A small indoor robot parks itself on a charging dock. Two of these springs under its nose pick up the current.

- The spring is held by an M3 screw through a plastic floor, whose underside is 68 mm above the ground. A recess there, 7.4 wide and 0.5 deep, runs from 4.7 ahead of the screw to 8.5 behind it.
- The dock's pad meets the spring about 28 mm behind the screw and 45 below the plastic floor. It pushes the spring 8 mm rearward along a line 23° above level.
- Contact force about 2 N; current 2.5 A at 19 V.
- The robot drives on and off several times a day, so the free end must not catch.
- 800 a year.

This is a spring that also conducts, so it is a phosphor bronze strip, 7 x 0.5, nickel plated against wear and tarnish. It is lasered flat and then formed.

The strip fills the recess, which stops it turning on its single screw. From there a straight leg of 46 mm runs down and back at 67° below level, square to the pad's push. As a cantilever with I = 0.073 mm⁴, it gives 2 x 46³ / (3 x 110 000 x 0.073) = 8 mm at 2 N. The stress at its root is 2 x 46 / 0.29 = 315 MPa, which calls for hard-rolled strip.

The end turns up through 100° to a 6 mm lip at 33°, so a smooth bend rides on the pad. Both bends have an inside radius of 2 mm, four times the thickness.

The model, in CadQuery:

```python
"""Charging contact. Its origin is the strip's front end, 4.5 ahead of the screw, level with the plastic floor's underside; y runs to the rear and z up."""

import math

import cadquery as cq

CLEAR = {2: 2.4, 2.5: 2.9, 3: 3.4, 4: 4.5, 5: 5.5, 8: 8.4, 10: 10.5}
CONTACT_W = 7
CONTACT_T = 0.5
CONTACT_R = 2
CONTACT_LEGS = [10, -67, 46, 100, 6]
CONTACT_HOLE = 4.5


def leg_ends(side):
    """The ends of the straight legs, that far to the left of the strip's middle line."""
    points = []
    y, z, heading = 0, CONTACT_T / 2, 0
    for angle, length in zip([0] + CONTACT_LEGS[1::2], CONTACT_LEGS[::2]):
        radius = math.copysign(CONTACT_R + CONTACT_T / 2, angle)
        turned = heading + math.radians(angle)
        y += radius * (math.sin(turned) - math.sin(heading))
        z -= radius * (math.cos(turned) - math.cos(heading))
        heading = turned
        points.append((y - side * math.sin(heading), z + side * math.cos(heading)))
        y += length * math.cos(heading)
        z += length * math.sin(heading)
        points.append((y - side * math.sin(heading), z + side * math.cos(heading)))
    return points


top = leg_ends(CONTACT_T / 2)
bottom = leg_ends(-CONTACT_T / 2)[::-1]

contact = (
    cq.Workplane("YZ")
    .moveTo(*top[0])
    .lineTo(*top[1])
    .tangentArcPoint(top[2], relative=False)
    .lineTo(*top[3])
    .tangentArcPoint(top[4], relative=False)
    .lineTo(*top[5])
    .lineTo(*bottom[0])
    .lineTo(*bottom[1])
    .tangentArcPoint(bottom[2], relative=False)
    .lineTo(*bottom[3])
    .tangentArcPoint(bottom[4], relative=False)
    .lineTo(*bottom[5])
    .close()
    .extrude(CONTACT_W / 2, both=True)
)
screw_hole = (
    cq.Workplane("XY", origin=(0, CONTACT_HOLE, 0))
    .circle(CLEAR[3] / 2)
    .extrude(CONTACT_T)
)

result = contact.cut(screw_hole)
```
